This part is the flexible body of a vacuum cup. It links a gripper's nipple to a sponge ring that seals on the work. Heights run from the nipple's hexagon face, along the axis.

- Nipple: stem 8.5 mm in diameter from 0 to 4 mm, collar 11.5 mm from 4 to 7 mm, air bore 4 mm. Push-on by hand, airtight.
- Sponge ring: 30 mm outside, 10 mm hole, its back at 19 mm and square to the axis. A 0.5 mm layer of silicone adhesive holds it over a band from 20 to 30 mm in diameter and needs a seat on this part.
- Vacuum 60 kPa; pull-off at least 15 N.
- Shortens by at least 4 mm under vacuum with 5 N hanging, tilts 10 degrees any way, and springs back when vented.
- Neighbouring cups at 40 mm pitch.
- Work up to 60 °C.
- 20,000 a year.

Stroke, tilt and return in one airtight piece call for a bellows. I mould it in 50 Shore A silicone, which takes little set when warm and stretches off its core. Compression moulding suits 20,000 a year.

The throat sets the pull-off: 19.2 mm gives 290 mm² × 0.06 MPa = 17.4 N. One fold, 31.2 mm across with 1.2 mm walls, leaves about 4 mm of axial gap inside, and the shut fold should give a little more. That stroke needs a test.

The neck snaps over the nipple. Its 8 mm bore grips the 8.5 mm stem, and a groove of 11.5 × 3 mm behind a rounded ledge holds the collar. A 2 mm chamfer leads the collar in. The 5 mm air hole is wider than the nipple's bore, so it does not throttle the flow.

The lip is 31 mm wide, 0.5 mm proud of the sponge all round, which leaves room for squeezed-out glue. Its flat land is 4 mm wide, and the flare inside it takes the rest of the adhesive.

The model, in build123d:

```python
"""Bellows body."""

from math import cos, radians, sin, tan
from build123d import *

NECK_D = 18  # at its root
NECK_DRAFT = 1
NECK_EDGE_R = 1
NECK_ROOT_R = 1
SHOULDER_ANGLE = 16
FOLD_D = 31.2
FOLD_Z = 12.3
CREST_R = 1.8
SEAM_H = 0.1  # the mould's parting line stands round the crest as a low ridge
SEAM_R = 0.7
PLEAT_ANGLE = 22
WAIST_D = 21.6
WAIST_TOP_Z = 16.3
WAIST_CORNER_R = 0.3
LIP_D = 31
LIP_EDGE_T = 0.5
BODY_H = 18.5
WALL = 1.2  # of the fold's two cones and the waist, which flex
LAND_W = 4  # flat ring on the lip that takes the glue
INNER_CORNER_R = 0.5
SOCKET_D = 8
SOCKET_L = 4
SOCKET_LEAD_IN = 2  # the mouth is wider than the collar: wetted, the neck snaps on with about 40 N and holds 40 to 50 N
GROOVE_D = 11.5
GROOVE_L = 3
AIR_HOLE_D = 5
LIP_EDGE_Z = BODY_H - LIP_EDGE_T
THROAT_TOP = (WAIST_D / 2 - WALL, WAIST_TOP_Z + WALL / 2)
LAND_EDGE = (LIP_D / 2 - LAND_W, BODY_H)


def fold_points(inset):
    """The fold's profile, inset from the skin: its start on the neck, three points of the crest's arc, its end on the waist."""
    centre, r = FOLD_D / 2 - CREST_R, CREST_R - inset
    shoulder, pleat = radians(SHOULDER_ANGLE), radians(PLEAT_ANGLE)
    under = (centre + r * sin(shoulder), FOLD_Z - r * cos(shoulder))
    over = (centre + r * sin(pleat), FOLD_Z + r * cos(pleat))
    neck, waist = NECK_D / 2, WAIST_D / 2 - inset
    start = (neck, under[1] - (under[0] - neck) * tan(shoulder))
    end = (waist, over[1] + (over[0] - waist) * tan(pleat))
    return start, under, (centre + r, FOLD_Z), over, end


SHOULDER_Z = fold_points(0)[0][1]
FLOOR_Z = fold_points(WALL)[0][1]
NECK_END_R = NECK_D / 2 - SHOULDER_Z * tan(radians(NECK_DRAFT))


def corners(sketch, *points):
    """The sketch's vertices at these (radius, height) points."""
    return [sketch.vertices().sort_by_distance(point)[0] for point in points]


with BuildPart() as body:
    # Skin: neck, shoulder, crest, pleat, waist and lip
    root, under, crest, over, waist_foot = fold_points(0)
    neck_edge, waist_top = (NECK_END_R, 0), (WAIST_D / 2, WAIST_TOP_Z)
    with BuildSketch(Plane.XZ) as skin:
        with BuildLine():
            Polyline((0, 0), neck_edge, root, under)
            ThreePointArc(under, crest, over)
            Polyline(over, waist_foot, waist_top, (LIP_D / 2, LIP_EDGE_Z), (LIP_D / 2, BODY_H), (0, BODY_H), (0, 0))
        make_face()
        fillet(corners(skin, neck_edge), NECK_EDGE_R)
        fillet(corners(skin, root), NECK_ROOT_R)
        fillet(corners(skin, waist_foot, waist_top), WAIST_CORNER_R)
        with Locations((FOLD_D / 2 + SEAM_H - SEAM_R, FOLD_Z)):
            Circle(SEAM_R)
    revolve(axis=Axis.Z)

    # Chamber: a flat floor over the neck, an even wall round the fold, a throat, a flare out to the land
    floor_edge, under, crest, over, throat_foot = fold_points(WALL)
    with BuildSketch(Plane.XZ) as chamber:
        with BuildLine():
            Polyline((0, FLOOR_Z), floor_edge, under)
            ThreePointArc(under, crest, over)
            Polyline(over, throat_foot, THROAT_TOP, LAND_EDGE, (0, BODY_H), (0, FLOOR_Z))
        make_face()
        fillet(corners(chamber, throat_foot, THROAT_TOP), INNER_CORNER_R)
    revolve(axis=Axis.Z, mode=Mode.SUBTRACT)

    # Socket: entry bore, rounded ledge and groove for the nipple's collar, air hole through the floor, lead-in
    with BuildSketch(Plane.XZ) as socket:
        Rectangle(SOCKET_D / 2, SOCKET_L, align=Align.MIN)
        with Locations((0, SOCKET_L)):
            Rectangle(GROOVE_D / 2, GROOVE_L, align=Align.MIN)
        Rectangle(AIR_HOLE_D / 2, FOLD_Z, align=Align.MIN)
        ledge = (SOCKET_D / 2, SOCKET_L)
        fillet(corners(socket, ledge, (GROOVE_D / 2, SOCKET_L), (GROOVE_D / 2, SOCKET_L + GROOVE_L)), INNER_CORNER_R)
    revolve(axis=Axis.Z, mode=Mode.SUBTRACT)
    neck_end = body.faces().sort_by(Axis.Z)[0]
    chamfer(neck_end.inner_wires()[0].edges(), SOCKET_LEAD_IN)

result = body.part
```
